A fingernail opens this cover of a toy robot's battery box, at roughly 4 N.

Datum: middle of the box's underside; y lengthwise, z up.
- Tray: 75 × 30 mm, rim at z 15. Windows 5.4 × 1.2, top edge at z 13.5, in both long walls at y −29.3 and −3.2; the wall's inner face there is at x ±14.4. For the fingernail, a notch 1.4 high and 0.8 deep lies under the rim, outside in the rear wall (x 15), from y −21 to −11.
- Battery: 26.5 wide, top at z 21.2, up to y 12.7. Its two spring contacts, at x ±6.35, reach y 16.4 and z 20.6.
- Board top at z 10.5, with two sockets, 3.4 across, up to z 18.2 at (11.2, 24.5) and (11.2, 33).
- Switch knob 4.8 × 2.3 at (−1.8, 28.75), top at z 21, slides 2.5 either way along x.
- Front wall (x −15): charging plug 6.5 × 12.35 at y 4.2, z 11.4; lamp at y 9.5, z 15.6.
- Height up to z 25.
- 15,000 a year.

Opening at 4 N, again and again, calls for soft springs in little room. Each of the four tabs is 0.65 thick and 5.1 wide, and slits free it up to z 19, so 5.8 mm can bend. It gives way by 0.31: 1.5 × 0.65 × 0.31 / 5.8² = 0.9 % strain, easy for PA6. Behind each tab 0.45 is free before the battery. The barbs are ramped on their holding side too, so a pull releases them; the 4 N still needs a trial.

The top is 1.2 thick at z 22.5, just over the battery. Over the board it steps down to 18.5, so the sockets end 0.3 under the surface. The knob stands 2.5 out there, yet 1.5 below the high part.

Above each tab the outer wall has a recess open to the top. Mould steel reaches the barb through it, so the lid needs no side core. The charging slot and lamp opening are cut from the rim upward.

The model, in build123d:

```python
"""Battery lid."""

from functools import cache
from build123d import *

DRAFT = 0.5
EDGE_R, EDGE_BREAK = 0.4, 0.2
LEAD_IN = 0.3
SOCKET_L = 7.7
SOCKET_HOLE = 3.9
POST_D = 2.6
BOX_W = 30
BOX_L = 75
BOX_H = 22.5
TRAY_H = 15
BOX_WALL = 1.5
BOX_TOP = 1.2
BOX_LOW, BOX_STEP = 18.5, (17.5, 21.3)
BOX_LATCH_Y, BOX_LATCH_W, BOX_LATCH_Z, BOX_WINDOW = (-29.3, -3.2), 7.4, 13.5, (5.4, 1.2)
BOX_TAB_T, BOX_TAB_ROOT, BOX_TAB_SLIT = 0.65, 19, 0.6
BOX_BARB, BOX_RAMP = 0.36, 0.3
CHARGE_PORT, CHARGE_LAMP = (4.2, 11.4), (9.5, 15.6)
CHARGE_SLOT = (7, 13, 1)                   # widened to let the 6.5 x 12.35 overmould of a USB Type-C plug reach the battery
SWITCH = (-1.8, 28.75)
SWITCH_TRAVEL = 2.5
KNOB = (4.8, 2.3)
BOX_SOCKETS = ((11.2, 33), (11.2, 24.5))
BOX_BOARD_TOP = BOX_LOW - 0.3 - SOCKET_L
BOX_POSTS = ((7.2, 28.75),)
Z = Vector(0, 0, 1)
SIDES = (-1, 1)


def oblong(x0, x1, y0, y1, r=0):
    with BuildSketch() as sk:
        with Locations(((x0 + x1) / 2, (y0 + y1) / 2)):
            RectangleRounded(abs(x1 - x0), abs(y1 - y0), r) if r else Rectangle(abs(x1 - x0), abs(y1 - y0))
    return sk.sketch


def centred(x, y, w, h, r=0):
    return oblong(x - w / 2, x + w / 2, y - h / 2, y + h / 2, r)


def disc(x, y, d):
    with BuildSketch() as sk:
        with Locations((x, y)):
            Circle(d / 2)
    return sk.sketch


def outline(*points):
    with BuildSketch() as sk:
        with BuildLine():
            Polyline(*points, close=True)
        make_face()
    return sk.sketch


def drafted(sketch, start, *ends, angle=DRAFT, on=Plane.XY):
    """The sketch at height start, drawn to each end and narrowing by the angle on the way."""
    with BuildPart() as p:
        for end in ends:
            way = Z if end > start else -Z
            for face in sketch.faces():
                solid = Solid.extrude(Pos(0, 0, start) * face, (0, 0, end - start))
                if angle:
                    solid = solid.draft([f for f in solid.faces() if abs(f.normal_at().Z) < 0.5], Plane((0, 0, start), z_dir=way), angle)
                add(solid)
    return on * p.part


def prism(sketch, start, end, on=Plane.XY):
    return drafted(sketch, start, end, angle=0, on=on)


def turned(*points):
    """A profile of (radius, height) points, revolved about Z."""
    with BuildPart() as p:
        revolve(Plane.XZ * outline(*points), Axis.Z)
    return p.part


def bore(d, z0, z1, both=True):
    """A hole with a lead-in at its upper mouth, or at both."""
    r = d / 2
    lower = [(r + LEAD_IN, z0), (r, z0 + LEAD_IN)] if both else [(r, z0)]
    return turned((0, z0), *lower, (r, z1 - LEAD_IN), (r + LEAD_IN, z1), (0, z1))


BOX_OUT, BOX_IN = BOX_W / 2, BOX_W / 2 - BOX_WALL
BOX_TAB_X, BOX_TAB_W = BOX_OUT - BOX_TAB_T, BOX_WINDOW[0] - 0.3
BOX_CATCH_Z = BOX_LATCH_Z - BOX_RAMP


def charge_slot(past=0.1):
    with BuildPart() as p:
        with BuildSketch(Plane.YZ.offset(-BOX_OUT - past)):
            with Locations(CHARGE_PORT):
                RectangleRounded(*CHARGE_SLOT)
        extrude(amount=past + BOX_WALL + 0.3)
    return p.part


def lid_recess(side, y):
    """The lid's wall is thinned over each latch."""
    w = BOX_LATCH_W / 2
    plan = outline((side * BOX_TAB_X, y - w), (side * BOX_TAB_X, y + w), (side * (BOX_OUT + 0.8), y + w + 1.4), (side * (BOX_OUT + 0.8), y - w - 1.4))
    return drafted(plan, TRAY_H, BOX_H + 0.1, angle=-DRAFT)


def tab_room(side, y):
    """The hollow behind a tab, into which it springs clear of the battery, and the slits beside it."""
    inner, w = BOX_TAB_X - BOX_TAB_T, BOX_TAB_W / 2
    with BuildPart() as p:
        add(drafted(oblong(side * (BOX_IN - 1), side * inner, y - w - BOX_TAB_SLIT, y + w + BOX_TAB_SLIT), TRAY_H, BOX_H - BOX_TOP))
        slit = outline((side * (BOX_IN - 1), TRAY_H), (side * (BOX_TAB_X + 0.25), TRAY_H), (side * BOX_TAB_X, BOX_TAB_ROOT), (side * (BOX_IN - 1), BOX_TAB_ROOT))
        for t in SIDES:
            add(prism(slit, -y + t * w, -y + t * (w + BOX_TAB_SLIT), Plane.XZ))
    return p.part


def lid_step(less=0):
    """What is taken off the lid over its low end."""
    a, b = BOX_STEP[0] - 0.4 * less, BOX_STEP[1] - 0.4 * less
    return prism(outline((a, BOX_H + 1), (a, BOX_H - less), (b, BOX_LOW - less), (BOX_L, BOX_LOW - less), (BOX_L, BOX_H + 1)), -BOX_W, BOX_W, Plane.YZ)


def lamp_arch():
    with BuildPart() as p:
        with BuildSketch(Plane.YZ.offset(-BOX_OUT)):
            add(disc(*CHARGE_LAMP, 1.6))
            add(oblong(CHARGE_LAMP[0] - 0.8, CHARGE_LAMP[0] + 0.8, TRAY_H - 1, CHARGE_LAMP[1]))
        extrude(amount=BOX_WALL + 0.1)
    return p.part


@cache
def make_battery_lid():
    with BuildPart() as room:
        add(drafted(centred(0, 0, 2 * BOX_IN, BOX_L - 2 * BOX_WALL, 0.5), TRAY_H, BOX_H - BOX_TOP))
        add(lid_step(BOX_TOP), mode=Mode.SUBTRACT)
    with BuildPart() as p:
        add(drafted(centred(0, 0, BOX_W, BOX_L, EDGE_R), TRAY_H, BOX_H))
        add(lid_step(), mode=Mode.SUBTRACT)
        chamfer([e for e in p.edges() if e.bounding_box().min.Z > BOX_LOW - 0.01 and e.bounding_box().size.X < 2 * BOX_IN or abs(e.center().Y) > BOX_L / 2 - 0.2 and e.center().Z > BOX_LOW - 0.01 and e.bounding_box().size.Z < 0.01], EDGE_BREAK)
        add(room.part, mode=Mode.SUBTRACT)
        inner, tip, barb = BOX_TAB_X - BOX_TAB_T, BOX_LATCH_Z - BOX_WINDOW[1] + 0.05, BOX_TAB_X + BOX_BARB
        tab = [(inner, TRAY_H), (inner + 0.03, tip), (BOX_TAB_X - 0.05, tip), (barb, BOX_CATCH_Z - 0.1), (barb, BOX_CATCH_Z), (BOX_TAB_X, BOX_LATCH_Z), (BOX_TAB_X, TRAY_H)]
        for s in SIDES:
            for y in BOX_LATCH_Y:
                add([lid_recess(s, y), tab_room(s, y)], mode=Mode.SUBTRACT)
                add(prism(outline(*[(s * x, z) for x, z in tab]), -y - BOX_TAB_W / 2, -y + BOX_TAB_W / 2, Plane.XZ))
        add(drafted(oblong(-6, 6, BOX_L / 2 - BOX_WALL - 1.2, BOX_L / 2 - BOX_WALL - 0.03), BOX_LOW - 1, TRAY_H - 1.5))  # centring lug
        add(prism(oblong(-6, 6, BOX_L / 2 - BOX_WALL - 0.5, BOX_L / 2 - BOX_WALL + 0.2), TRAY_H, BOX_LOW - 1))
        with Locations(*BOX_POSTS):
            add(drafted(disc(0, 0, POST_D), BOX_LOW - 1, BOX_BOARD_TOP))
        add(prism(centred(*SWITCH, KNOB[0] + 2 * SWITCH_TRAVEL + 1, KNOB[1] + 0.6), BOX_LOW - BOX_TOP, BOX_LOW), mode=Mode.SUBTRACT)
        with Locations(*BOX_SOCKETS):
            add(bore(SOCKET_HOLE, BOX_LOW - BOX_TOP, BOX_LOW), mode=Mode.SUBTRACT)
        add(charge_slot(), mode=Mode.SUBTRACT)
        add(lamp_arch(), mode=Mode.SUBTRACT)
    return p.part


result = make_battery_lid()
```
